This is the left inner wall of a 250 °C oven chamber, with a fan behind it that draws air out of the chamber. Datum: middle of the mouth; x right, y back, z up.

- Liner faces: left x −329, back y 475, roof z 292, floor z −292.
- It stands on two 12 mm rods, tops at z −271, at x −275, y 28 and 453.
- M4 nuts at x −263: in the roof at y 60 and 415, in the back at z ±210.
- Fan: axis at y 248, z 0; inlet 100 mm across; front at x −281.5. No finger may reach it.
- The space behind is screened at the front, at y 14.
- A 545 mm wide shelf fits between this wall and its opposite, at x +275.
- Shelf runners hang by hooks 1 mm thick and 6 high, rolled in at y 36.5 and 459.5, every 25 mm from z −215 to 235, with up to 75 N a hook.

2,000 a year.

Heat and damp call for stainless steel 304. At 1 mm it is laser cut, folded and passivated.

The wall's face lies at x −275, which leaves 5.5 mm between its back and the fan. Its front edge turns outward as a strip that screens the space behind. Top and rear edges turn 20 mm into the chamber, where their 4.5 mm screw holes can be reached.

The grille is 13 rows of 6 mm slots across a 104 mm circle. That is too fine for a finger, yet about 6,300 mm² stay open, three quarters of the circle.

Two columns of 19 slots, 4 x 8 mm, take the runners. The extra height over the 6 mm hooks lets them roll in. A hook bears on 1 x 1 mm of edge, so 75 N gives 75 MPa. The front strip also has five pairs of upright slots, 7 x 40.

The part in CadQuery (millimetres):

```python
"""Fan baffle."""

from math import sqrt
import cadquery as cq

INOX = 1
CLEAR = 4.5
HEIGHT = 750
RAIL = 78
MID_Z = HEIGHT / 2
MOUTH_W, MOUTH_H = 666, HEIGHT - 2 * RAIL
LINER_X, LINER_Z, LINER_D = MOUTH_W / 2 - 3, MOUTH_H / 2 - 4, 475  # clear of the mouth, hot or cold
BAFFLE_X, BAFFLE_Y, BAFFLE_LIP, STRIP_FOOT = 275, 14, 20, 11 - LINER_Z
BAFFLE_SCREW_X, BAFFLE_SCREW_Y, BAFFLE_SCREW_Z = BAFFLE_X - 12, (60, LINER_D - 60), (-210, 210)
SEAT_H = 21
STRIP_SLOTS = [(-303 + x, 103 * i) for x in (-7, 7) for i in range(-2, 3)]
SHELF_Y = 248
SHELF_D = 434
HOOK_Y = SHELF_D / 2 - 5.5
HOOK_PITCH = 25
HOOK_SLOT = 8
HOOK_LEVELS = [-215 + HOOK_PITCH * i for i in range(19)]
FAN_AT = (SHELF_Y, MID_Z)
FAN_EYE = 104


def baffle():
    """The left inner wall with its front strip and its hook slots."""
    x, top, lip = -BAFFLE_X, LINER_Z - 2 * INOX, BAFFLE_LIP - BAFFLE_X
    edge, bend = 2 - LINER_X, 2 * INOX  # free edge of the strip, outside bend radius
    foot = INOX + SEAT_H - LINER_Z

    # front strip, wall and rear lip
    wall = (
        cq.Workplane("XY", origin=(0, 0, foot))
        .moveTo(edge, BAFFLE_Y)
        .lineTo(x - bend, BAFFLE_Y)
        .tangentArcPoint((x, BAFFLE_Y + bend), relative=False)
        .lineTo(x, LINER_D - bend)
        .tangentArcPoint((x + INOX, LINER_D - INOX), relative=False)
        .lineTo(lip, LINER_D - INOX)
        .lineTo(lip, LINER_D)
        .lineTo(x + INOX, LINER_D)
        .tangentArcPoint((x - INOX, LINER_D - bend), relative=False)
        .lineTo(x - INOX, BAFFLE_Y + bend)
        .tangentArcPoint((x - bend, BAFFLE_Y + INOX), relative=False)
        .lineTo(edge, BAFFLE_Y + INOX)
        .close()
        .extrude(top - INOX - foot)
    )

    # top lip
    top_lip = (
        cq.Workplane("XZ", origin=(0, LINER_D - 2 * INOX, 0))
        .moveTo(x, 0)
        .lineTo(x, top - INOX)
        .tangentArcPoint((x + INOX, top), relative=False)
        .lineTo(lip, top)
        .lineTo(lip, top + INOX)
        .lineTo(x + INOX, top + INOX)
        .tangentArcPoint((x - INOX, top - INOX), relative=False)
        .lineTo(x - INOX, 0)
        .close()
        .extrude(LINER_D - BAFFLE_Y - 4 * INOX)
    )

    # foot of the front strip
    strip = cq.Workplane("XY", origin=(edge, BAFFLE_Y, STRIP_FOOT)).box(
        x - 2 * INOX - edge, INOX, -STRIP_FOOT, centered=False
    )

    hooks = (
        cq.Workplane("YZ", origin=(x - INOX, 0, 0))
        .pushPoints([(SHELF_Y + s * HOOK_Y, z + HOOK_SLOT / 2) for s in (-1, 1) for z in HOOK_LEVELS])
        .rect(4, HOOK_SLOT)
        .extrude(INOX)
    )
    top_screws = (
        cq.Workplane("XY", origin=(0, 0, top))
        .pushPoints([(-BAFFLE_SCREW_X, y) for y in BAFFLE_SCREW_Y])
        .circle(CLEAR / 2)
        .extrude(INOX)
    )
    rear_screws = (
        cq.Workplane("XZ", origin=(0, LINER_D, 0))
        .pushPoints([(-BAFFLE_SCREW_X, z) for z in BAFFLE_SCREW_Z])
        .circle(CLEAR / 2)
        .extrude(INOX)
    )
    return wall.union(top_lip).union(strip).cut(hooks).cut(top_screws).cut(rear_screws)


strip_slots = (
    cq.Workplane("XZ", origin=(0, BAFFLE_Y + INOX, 0))
    .pushPoints(STRIP_SLOTS)
    .rect(7, 40)
    .extrude(INOX)
    .edges("|Y")
    .fillet(2.5)
)
result = baffle().cut(strip_slots)

for z in range(-48, 49, 8):  # suction grille, too fine for a finger
    result = result.cut(
        cq.Workplane("YZ", origin=(-BAFFLE_X - INOX, 0, 0))
        .center(FAN_AT[0], z)
        .slot2D(round(sqrt(FAN_EYE**2 - 4 * z**2)), 6)
        .extrude(INOX)
    )
```
